The person who loads a cutting machine presses a button to make its tables swap. The button must stand by itself on the workshop floor, well away from the tables. Design the upright that carries it.

- The button faces up, 800 to 1000 mm above the floor.
- It fits a 22 mm hole in thin sheet. Its body and plug reach about 50 mm below, and its nut must be reachable.
- Underneath is a steel plate, 360 x 360 x 6 mm, which will be anchored to the floor. The upright is welded to its middle.
- A 6 mm cable arrives along the floor from the machine's side and must be held on its way up.
- People lean on it: allow 300 N sideways at the top.
- The workshop is dusty, with forklifts and sheet metal about.
- 120 a year.

An open channel suits this better than a closed tube, because the button's nut, plug and cable can all be reached from one side. It is folded from 2 mm steel sheet, 100 mm wide and 60 mm deep, and powder-coated with its foot. The open side faces the machine, where the cable arrives.

The top is folded over from the same blank. It lies 850 mm above the floor and has a 22.4 mm hole for the button. Three pairs of slots in the back, 240 mm apart, take cable ties.

Leaning with 300 N at the top gives 253 N m at the foot. In the weaker direction, toward or away from the machine, the channel's free edges see about 67 MPa. It will not stand up to a forklift, but then a bent post is quickly replaced.

The model, in OpenSCAD:

```openscad
// Release post.

$fn = 96;

T = 2;  // thickness of the sheet, and inside radius of its bends
B = 2 * T;  // outside radius of a bend
CORNER_GAP = 0.3;  // between two legs at a box corner
TIE_SLOT = [10, 4, 10];  // length, width, pitch
STOP_HOLE = 22.4;
RELEASE_SIZE = [100, 60, 850];
RELEASE_FOOT_T = 6;
RELEASE_TIE_Z = [620, 380, 140];
SIDES = [-1, 1];
eps = 0.01;

wide = RELEASE_SIZE[0];
deep = RELEASE_SIZE[1];
top = RELEASE_SIZE[2];
x = wide / 2;
y = deep / 2;

// Quarter bend in the corner at the origin, with short tabs into the sheets that it joins.
module bend() {
    intersection() {
        translate([B, B]) difference() {
            circle(B);
            circle(B - T);
        }
        square(B);
    }
    translate([B, 0]) square([eps, T]);
    translate([0, B]) square([T, eps]);
}

// A square bend along z from the origin, and its leg toward -y; the sheet that it leaves lies toward +x and ends B short of the corner.
// At a closed end the leg runs on past the bend to meet its neighbour in a box corner.
module flange(run, length, closed = [false, false]) {
    reach = B + 1 - T - CORNER_GAP;
    before = closed[0] ? reach : 0;
    past = closed[1] ? reach : 0;
    mirror([0, 1, 0]) {
        linear_extrude(run) bend();
        translate([0, B, -before])
            cube([T, length - B, before + run + past]);
    }
}

module tie_slots() {
    length = TIE_SLOT[0];
    width = TIE_SLOT[1];
    pitch = TIE_SLOT[2];
    for (s = SIDES)
        translate([s * pitch / 2, eps, 0])
            rotate([90, 0, 0])
                linear_extrude(T + 2 * eps)
                    hull()
                        for (e = SIDES)
                            translate([0, e * (length - width) / 2])
                                circle(d = width);
}

// a channel, open toward the machine
difference() {
    union() {
        translate([B - x, y - T, RELEASE_FOOT_T])
            cube([wide - 2 * B, T, top - B - RELEASE_FOOT_T]);
        for (m = [0, 1])
            mirror([m, 0, 0])
                translate([-x, y, RELEASE_FOOT_T])
                    flange(top - B - 1 - RELEASE_FOOT_T, deep, [false, true]);
        translate([B + 1 - x, y, top])
            rotate([0, 90, 0])
                flange(wide - 2 * (B + 1), deep, [true, true]);
    }
    translate([0, 0, top - T - eps])
        cylinder(d = STOP_HOLE, h = T + 2 * eps);  // 22 hole
    for (z = RELEASE_TIE_Z)
        translate([0, y, z]) tie_slots();
}
```
